A servo motor turns the base axis of a large robot arm through a spur pair. This is the small gear, on the motor's shaft. Distances are from the motor's mounting face.

- Shaft: Ø32, with a 10 mm key, a shoulder at 6 mm, its end at 70 mm and an M10 thread in that end.
- Mating gear: module 2.5, 96 teeth, 20° pressure angle, 22 mm wide, lying from 49 to 71 mm. The axes are 150 mm apart.
- Torque: 23 N·m continuous, 57 N·m peak, in both directions, at up to 4,000 rpm.
- The motor goes in with the gear already on it, through a 76 mm hole. The room ends at 91 mm, fastening included.
- It runs in grease.
- Quantity: 1,500 a year.

The centre distance fixes the teeth: 2 × 150 / 2.5 − 96 = 24, on a 60 mm pitch circle. The tips measure 65 mm and pass the 76 mm hole.

The gear is 66 mm long. Its hub stands on the shaft's shoulder and its far end at 72 mm, 2 mm past the shaft, so a washer under an end screw clamps it. The teeth are 24 mm wide and cover the mate by 1 mm on each side. The hub is Ø48, below the tooth roots at 53.75, which lets the hob run out.

At the peak the tooth force is 57 / 0.03 = 1,900 N. That gives about 640 MPa on the flanks, or some 750 with load factors. 42CrMo4 at 300 HB bears about 770 lastingly.

The pitch line runs at 12.6 m/s, so accuracy matters. The blank is turned from hardened and tempered bar, broached and ground in the bore, and hobbed last, with no quench to distort it.

The part in FreeCAD (millimetres):

```python
"""J1 pinion, on the base axis's motor. z = 0 is its toothed end, 72 mm from the motor's mounting face, and z runs toward the motor."""

import math
import FreeCAD as App
import Part
from FreeCAD import Vector

PZ = Vector(0, 0, 1)


def polar(radius, angle):
    return Vector(radius * math.cos(math.radians(angle)), radius * math.sin(math.radians(angle)), 0)


BREAK = 0.5
HUB_PLAY = 0.02
KEY_RISE = {5: 2, 6: 2.5, 8: 3, 10: 3}  # DIN 6885: a key of this width stands so far out of its shaft
KEY_ROOM = 0.3
BACKLASH = 0.1


def keyway(shaft, width, start, end):
    across = width + HUB_PLAY
    return Part.makeBox(shaft / 2 + KEY_RISE[width] + KEY_ROOM, across, end - start, Vector(0, -across / 2, start))


def tooth_gap(module, teeth):
    """The gap between two involute teeth of 20 degrees, about +x."""
    radius, pressure = module * teeth / 2, math.radians(20)
    base, root = radius * math.cos(pressure), radius - 1.25 * module
    start = max(base + 0.1 * module, radius - 0.85 * module)

    def flank(r):
        roll = math.acos(base / r)
        return polar(r, math.degrees((math.pi * module / 2 + BACKLASH) / 2 / radius - math.tan(pressure) + pressure + math.tan(roll) - roll))

    side = [flank(start + (radius + 1.2 * module - start) * k / 5) for k in range(6)]
    foot = Vector(root, 0.1 * module, 0)
    sides = []
    for way in (1, -1):
        curve = Part.BSplineCurve()
        curve.interpolate([Vector(p.x, way * p.y, 0) for p in side])
        fillet = Part.BezierCurve()
        fillet.setPoles([Vector(side[0].x, way * side[0].y, 0),
                         Vector(root, way * (side[0].y - 0.08 * module), 0),
                         Vector(foot.x, way * foot.y, 0)])
        sides.append((curve.toShape(), fillet.toShape()))
    (upper_curve, upper_fillet), (lower_curve, lower_fillet) = sides
    bottom = Part.makeLine(foot, Vector(foot.x, -foot.y, 0))
    top = Part.makeLine(Vector(side[-1].x, -side[-1].y, 0), side[-1])
    return Part.Face(Part.Wire([upper_curve, upper_fillet, bottom, lower_fillet, lower_curve, top]))


def gear_blank(module, teeth, face, hub, length, shaft, seam):
    """The turned blank, with its edges broken; its seam lies at an angle about z."""
    tip, hub_r, bore = module * teeth / 2 + module, hub / 2, (shaft + HUB_PLAY) / 2
    line = [
        (tip - BREAK, 0), (tip, BREAK), (tip, face - BREAK), (tip - BREAK, face),
        (hub_r, face), (hub_r, length - BREAK), (hub_r - BREAK, length),
        (bore + BREAK, length), (bore, length - BREAK), (bore, BREAK), (bore + BREAK, 0),
    ]
    points = [Vector(r, 0, z) for r, z in line]
    profile = Part.Face(Part.makePolygon(points + points[:1]))
    return profile.revolve(Vector(0, 0, 0), PZ, 360).rotated(Vector(0, 0, 0), PZ, seam)


def spur_gear(module, teeth, face, hub, length, shaft, key):
    """A spur gear along z: teeth from 0 to face, hub on to length."""
    first = 180 / teeth
    blank = gear_blank(module, teeth, face, hub, length, shaft, first)  # the seam falls in a tooth gap and in the keyway
    gap = tooth_gap(module, teeth).extrude(Vector(0, 0, face))
    gaps = [gap.rotated(Vector(0, 0, 0), PZ, first + k * 360 / teeth) for k in range(teeth)]
    return blank.cut(gaps).cut(keyway(shaft, key, 0, length))


result = spur_gear(module=2.5, teeth=24, face=24, hub=48, length=66, shaft=32, key=10)
Part.show(result)
```
